Each of the two columns of a bench machine is hollowed from its outer side for cables and bolt heads. We need a lid for that hollow, 200 a year. The column's outer face is 124 mm deep and 447 mm high. From its front lower corner, the hollow spans 31 to 114 mm in depth and 8 to 441 mm in height. M4 threads are at depths 27 and 119, at heights 28.5, 223.5 and 418.5. On the right column the end of a screen bracket covers the face up to depth 21. The lid carries no load but gets knocked when the machine is moved, and fitters take it off to reach the cables. One lid should fit both columns.

A flat lid is enough: the hollow is only 83 mm across, so 1.5 mm steel stands up to knocks without bent edges. It is cut by laser and powder coated, with no further forming.

I make it 102 x 447 mm. Its front edge falls at depth 22, 1 mm clear of the screen bracket, and its rear edge is flush with the column. That overlaps the hollow by 9 and 10 mm at the sides and by 6 to 8 mm at the ends.

Six 4.5 mm holes take the M4 screws. They are symmetrical about both centre lines, so the same lid turns round to fit the other column. The corners are rounded to 3 mm.

The model, in CadQuery:

```python
"""Column cover. The origin is the middle of its inner face, at depth 73 and height 223.5 on the column; x runs along the depth, y along the height, z outward."""

import cadquery as cq

CLEARANCE = {3: 3.4, 4: 4.5, 5: 5.5, 8: 9}  # ISO 273, medium
SHEET = 1.5

COLUMN_H = 447
COLUMN_COVER_W = 102

result = (
    cq.Workplane("XY")
    .box(COLUMN_COVER_W, COLUMN_H, SHEET, centered=(True, True, False))
    .edges("|Z")
    .fillet(3)
    .faces(">Z")
    .workplane(origin=(0, 0, SHEET))
    .rarray(2 * 46, 195, 2, 3)
    .hole(CLEARANCE[4])
)
```
